A small servo needs its underside closed, flush with a body of 36 x 15.4 mm that ends at z 1.7, where z = 0 is the lowest the servo may reach. The body's room is 33.8 x 13.2 mm inside, with four corner posts of 1.7 mm radius for 1.4 mm screws at 32.6 x 12.0 mm; the screws come from below, with heads 2.4 mm across and 0.65 mm high. The cover also keeps a circuit board from dropping (29.6 x 12.6 mm, underside z 2.4, solder ends down to z 1.8) and closes a 4.8 mm wide notch in one end wall, where it must press the soft neck of a lead boot up to z 2.3 over a depth of 1.9 mm and leave room behind it for the boot's flange, 6.2 mm wide, 0.9 mm thick and down to z 1.8; 200,000 are needed a year.

Three jobs meet here: closing, holding up the board and clamping the lead. One moulding in PA6-GF30 does them all and is stiff enough to squeeze the boot.

The floor is 1.0 mm thick, which leaves 0.8 mm below the solder ends. A lip 0.8 mm thick locates inside the body with 0.05 mm of play. It rises to z 2.3, so the board can drop by only 0.1 mm. At the lead end the lip gives way to a solid tongue, 4.7 mm wide, whose top at z 2.3 presses on the boot.

The corners are relieved by 0.7 mm, so the screw heads stay 0.05 mm above the lowest face and still bear on 1.0 mm of plastic. The holes are 1.6 mm, clear of the thread. The mould parts at the upper rim, and the outside has 1 degree of draft.

The part in CadQuery (millimetres):

```python
"""Bottom cover."""

import cadquery as cq

DRAFT = 0.5
LEAD_IN = 0.2
CASE_L = 36.0
CASE_W = 15.4
CORNER_R = 0.9
WALL = 1.1
COVER_Z = 1.7
SEAM_BREAK = 0.08
FIT = 0.05
TONGUE_W = 8.8  # the gap in the lip at the lead end, wider than the tongue that stands in it
SCREW_X, SCREW_Y = 32.6, 12.0
SCREW_CLEAR_D = 1.6
POST_R, ROOM_R = 1.7, 0.4
RELIEF_H, RELIEF_R = 0.7, 1.35
FLOOR_T, LIP_T, COVER_LIP_Z = 1.0, 0.8, 2.3
BOOT_Z = 3.5
BOOT_NOTCH = (4.8, 2.4)
BOOT_FLANGE_L = 0.9
JAW_L = 1.9


def level(z):
    return cq.Workplane("XY", origin=(0, 0, z))


def rounded_rect(length, width, radius):
    return cq.Sketch().rect(length, width).vertices().fillet(radius).reset()


def screw_corners(radius):
    """Four rounded squares over the case corners, each with its inner corner round a screw."""
    return (
        cq.Sketch()
        .rarray(SCREW_X + 2 * radius, SCREW_Y + 2 * radius, 2, 2)
        .face(rounded_rect(4 * radius, 4 * radius, radius))
        .reset()
    )


def room_outline(length, width, inset=0.0):
    """The plan of the room in a case part of that outside size: the four screw posts stand in its corners."""
    return (
        cq.Sketch()
        .rect(length - 2 * (WALL + inset), width - 2 * (WALL + inset))
        .face(screw_corners(POST_R + inset), mode="s")
        .vertices(">X or <X or >Y or <Y")
        .fillet(ROOM_R)
        .reset()
    )


SCREWS = [(sx * SCREW_X / 2, sy * SCREW_Y / 2) for sx in (-1, 1) for sy in (-1, 1)]


def make_cover_skin():
    """The outside of the bottom cover, with its corners relieved for the screw heads."""
    skin = (
        level(COVER_Z)
        .placeSketch(rounded_rect(CASE_L, CASE_W, CORNER_R))
        .extrude(-COVER_Z, taper=2 * DRAFT)
        .faces("<Z").edges().fillet(0.25)
        .faces(">Z").edges().chamfer(SEAM_BREAK)
    )
    relief = level(0).placeSketch(screw_corners(RELIEF_R)).extrude(RELIEF_H)
    return skin.cut(relief)


# The lip locates in the body and keeps the board from dropping
lip_outline = (
    room_outline(CASE_L, CASE_W, FIT)
    .push([(CASE_L / 2, 0)])
    .rect(2 * (JAW_L + BOOT_FLANGE_L + LEAD_IN), TONGUE_W, mode="s")
    .reset()
)
lip = level(COVER_Z).placeSketch(lip_outline).extrude(COVER_LIP_Z - COVER_Z)
room = (
    level(FLOOR_T)
    .placeSketch(room_outline(CASE_L, CASE_W, FIT + LIP_T))
    .extrude(COVER_LIP_Z - FLOOR_T)
)
cover = (
    make_cover_skin()
    .union(lip)
    .faces(">Z").edges(">Y or <Y").chamfer(LEAD_IN)
    .cut(room)
)

# The tongue closes the boot's notch and squeezes its neck onto the lead
tongue = cq.Workplane("XY", origin=(CASE_L / 2 - JAW_L, 0, COVER_Z)).box(
    JAW_L - SEAM_BREAK,
    BOOT_NOTCH[0] - 2 * FIT,
    BOOT_Z - BOOT_NOTCH[1] / 2 - COVER_Z,
    centered=(False, True, False),
)
screw_holes = level(0).pushPoints(SCREWS).circle(SCREW_CLEAR_D / 2).extrude(COVER_Z)

result = cover.union(tongue).cut(screw_holes)
```
